Each exchangeable eluent cartridge stands in an instrument on a cup, 1,600 a year, which shields the parts under its cap and carries about 1.4 kg. The datum is the top of a 1.5 mm shelf, on the axis of its 62.6 mm hole; a leak tray's rim lies 35 mm below. The cup is joined for good to a polypropylene cap of 92 mm diameter with a spigot of 87.6 × 3 mm, from which two bodies of 36 mm diameter hang 20 mm either side of the axis; their fittings reach 64 mm below the cap's seat, and their tubes and leads, fitted beforehand, must leave downwards, where any leak must also drain.

The cap is polypropylene, so the cup is too: the two can then be spin-welded without glue or screws.

The cup is a stepped tube, open at both ends. Its wide part is 72 mm high, 70 mm of it above the 2 mm shoulder, which takes the 64 mm of fittings with 6 mm to spare. At the rim it has the cap's 92 mm, and its bore slips over the spigot with a little over 0.1 mm of play on the radius.

Below, a shoulder rests on the shelf, and a foot of 62 mm centres it in the hole with 0.3 mm all round. The foot reaches 14 mm down, well clear of the tray. Tubes, leads and leaks pass through its open end, and it can turn round them during welding.

Walls are 2 mm, since 14 N on the shoulder is a trifling load. Both steps lean by 1°, so a plain core and cavity release it.

The part in CadQuery (millimetres):

```python
"""Cartridge cup."""

import math
import cadquery as cq

CUP_D, CUP_H, CUP_WALL, CUP_FOOT_D, CUP_FOOT_H = 92, 72, 2, 62, 14


def turned(*profile):
    """A solid turned about z from (radius, z) corners."""
    return cq.Workplane("XZ").polyline(profile).close().revolve(360, (0, 0, 0), (0, 1, 0))


def cup_body(inset):
    r, foot, lean = CUP_D / 2 - inset, CUP_FOOT_D / 2 - inset, math.tan(math.radians(1))
    top, bottom = CUP_H + bool(inset), -CUP_FOOT_H - bool(inset)
    return turned(
        (0, bottom), (foot + lean * bottom, bottom), (foot, inset), (r - lean * CUP_H, inset), (r, top), (0, top)
    )


result = cup_body(0).cut(cup_body(CUP_WALL))
```
